- Front support of a syringe pump that hangs under an instrument's deck and sticks out through its rear wall.
- Datum: piston axis at the front face; x sideways, y up, z forward.
- Syringe head: seats at z 0. Two M4 screws at x ±23, y 0 reach 7.3 mm in; they are undone for cleaning.
- Guide bush: 27.06 mm outside, pressed in 8 mm deep, its shoulder flush with z 0. A 20 mm piston runs through it.
- Two 8 mm guide rods: shoulders seat at z -16, x ±22, y 8, with M5 studs 8 mm long. The pump's slide also stops on this face.
- Two M3 standoffs end at x ±16, y 15, z -12, with 6.5 mm of thread. M3 x 35 screws come from below.
- Wall opening: 61 mm wide, top at y 16, corners 5 mm.
- Motor stall, 4.4 bar: the head pulls 0.44 x 460 mm² = 200 N.
- Drips of buffer and 70% ethanol.
- 400 a year.

Head, bush and rods must all line up with one piston, so a single block carries them. It is milled from aluminium 6061-T6, which takes the threads directly, and anodised against drips.

- **Bush seat:** 27 mm by 8 mm deep, a press fit of 0.06 mm. Behind it the hole narrows to 21 mm. That leaves a 3 mm ledge to bear the bush and 0.5 mm of air round the piston.
- **Threads:** the M4 and M5 holes are 11 mm deep, so neither screw nor stud bottoms. They overlap in depth, but 3.6 mm of metal stays between them.
- **Hanging holes:** 3.4 mm, crossing behind the bush seat. There the wall to the bore is 16 - 1.7 - 10.5 = 3.8 mm; beside the seat it would be 0.8 mm.
- **Outline:** a height of 30 mm leaves the M3 x 35 screws 5 mm of thread in the standoffs. A width of 59 mm with 4 mm corners keeps an even 1 mm gap to the wall opening.

CAD program (build123d, mm):

```python
"""Pump block."""

from build123d import *

M3_CLEAR = 3.4
BLOCK_W = 59
BLOCK_H = 30
BLOCK_T = 16
BLOCK_R = 4
EAR_X = 23
PISTON_D = 20
GUIDE_D = 27
GUIDE_SEAT = 8
TIE_X = 22
TIE_Z = 8
TIE_TAP = 11
HANGER_X = 16
HANGER_Y = 12
X, Y, Z = Vector(1, 0, 0), Vector(0, 1, 0), Vector(0, 0, 1)
SIDES = (-1, 1)


def at(x, y, z, way=Z, across=None):
    """A place whose z axis points along way."""
    return Plane((x, y, z), across or (Y if way.X else X), way).location


def holes(d, depth, places):
    with Locations(*places):
        Hole(d / 2, depth)


with BuildPart() as block:
    with BuildSketch():
        RectangleRounded(BLOCK_W, BLOCK_H, BLOCK_R)
    extrude(amount=-BLOCK_T)
    CounterBoreHole(PISTON_D / 2 + 0.5, GUIDE_D / 2, GUIDE_SEAT)
    holes(4, TIE_TAP, [(side * EAR_X, 0) for side in SIDES])
    holes(5, TIE_TAP, [(side * TIE_X, TIE_Z, -BLOCK_T) for side in SIDES])
    holes(M3_CLEAR, BLOCK_H, [at(side * HANGER_X, 0, -HANGER_Y, Y) for side in SIDES])

result = block.part
```
